This part holds the lift motor of a robot arm and lets its toothed belt be tightened. The motor stands on it, shaft down: 60 mm square, with a 50 mm pilot and four M4 screws on a 70 mm circle at 45°. From the motor's axis, x toward the driven pulley, four frame posts with M5 threads stand at x ±20, y ±63. Two upright ribs of the frame, at y ±44, offer faces at x 49 to push against, up to 16 mm above the posts. The belt loads the shaft with about 400 N. Some 5 mm of adjustment is wanted, with the belt kept square while it is drawn up. An earth lead with an M4 ring lug ends here too. 1,200 a year, in a dry housing.

The plate has to slide, stay square and take a push, so it is one piece of 4 mm S235, laser cut and bent, 64 x 142 mm.

Four slots, 5.5 mm wide with 5 mm of travel, lie over the posts. Two tabs are bent up at y ±44, one on each side of the belt, with an M4 thread 13 mm up. Screws in them push against the ribs and draw the motor away from the other pulley; with one on each side, the fitter can correct the angle as well as the tension. At 200 N each, a tab's root sees about 200 × 11 / (16 × 4² / 6) = 52 MPa.

The pilot hole is 50.4 mm, and the motor screws thread into the plate itself, as does the earth screw at (8, -46). The tabs' bends start 2 mm beyond the plate's edge, so they do not distort it.

The part in CadQuery (millimetres):

```python
"""J3 motor plate."""

import math
import cadquery as cq

CLEAR = {3: 3.4, 4: 4.5, 5: 5.5, 6: 6.6, 8: 9, 16: 17.5}
PLATE = 4
PANEL_PLAY = 0.4
MOTOR = {1: (80, 70, 90, 5, 19, 45, 108, 0, 26), 2: (80, 70, 90, 5, 19, 45, 84, 0, 26), 3: (60, 50, 70, 4, 14, 21, 94, 30, 24), 4: (40, 30, 46, 4, 8, 25, 76, 27, 22)}
MOTOR_POST_Y, MOTOR_POST_PITCH = 63, 40
MOTOR_PLATE, PLATE_CORNER, SLOT_TRAVEL = (64, 142), 4, 5
ARM_EARTH = (8, -46)  # the earth screw on the J3 plate
TAB_W = 16
TAB_Y = 44
TAB_H = 24
TAB_HOLE = 13
TAB_R = 4
TAB_GAP = 2


def sin(a):
    return math.sin(math.radians(a))


def cos(a):
    return math.cos(math.radians(a))


def circle_of(pcd, count, start=0, x=0):
    """The places of a bolt circle."""
    return [(x + pcd / 2 * cos(start + 360 * k / count), pcd / 2 * sin(start + 360 * k / count)) for k in range(count)]


def motor_holes(n):
    return circle_of(MOTOR[n][2], 4, 45)


def slotted_plate(pilot):
    return (
        cq.Workplane("XY")
        .box(*MOTOR_PLATE, PLATE, centered=(True, True, False))
        .edges("|Z")
        .fillet(PLATE_CORNER)
        .faces(">Z")
        .workplane(origin=(0, 0, 0))
        .hole(pilot + PANEL_PLAY)
        .rarray(MOTOR_POST_PITCH, 2 * MOTOR_POST_Y, 2, 2)
        .slot2D(SLOT_TRAVEL + CLEAR[5], CLEAR[5])
        .cutThruAll()
    )


def motor_plate(pilot, holes, d):
    """A slotted plate with an upturned tab for a tension screw on each side of the belt."""
    edge = MOTOR_PLATE[0] / 2
    bend = edge + TAB_GAP
    inner = bend + TAB_R
    outer = inner + PLATE
    tab = (
        cq.Workplane("XZ")
        .moveTo(edge - 1, 0)
        .lineTo(bend, 0)
        .tangentArcPoint((outer, PLATE + TAB_R), relative=False)
        .lineTo(outer, TAB_H)
        .lineTo(inner, TAB_H)
        .lineTo(inner, PLATE + TAB_R)
        .tangentArcPoint((bend, PLATE), relative=False)
        .lineTo(edge - 1, PLATE)
        .close()
        .extrude(TAB_W / 2, both=True)
    )
    plate = slotted_plate(pilot).pushPoints(holes).hole(d)
    for y in (TAB_Y, -TAB_Y):
        plate = plate.union(tab.translate((0, y, 0)))
    tab_holes = (
        cq.Workplane("YZ", origin=(inner, 0, 0))
        .pushPoints([(s * TAB_Y, TAB_HOLE) for s in (1, -1)])
        .circle(4 / 2)
        .extrude(PLATE)
    )
    return plate.cut(tab_holes)


J3_MOUNT = (MOTOR[3][1], [*motor_holes(3), ARM_EARTH], 4)

result = motor_plate(*J3_MOUNT)
```
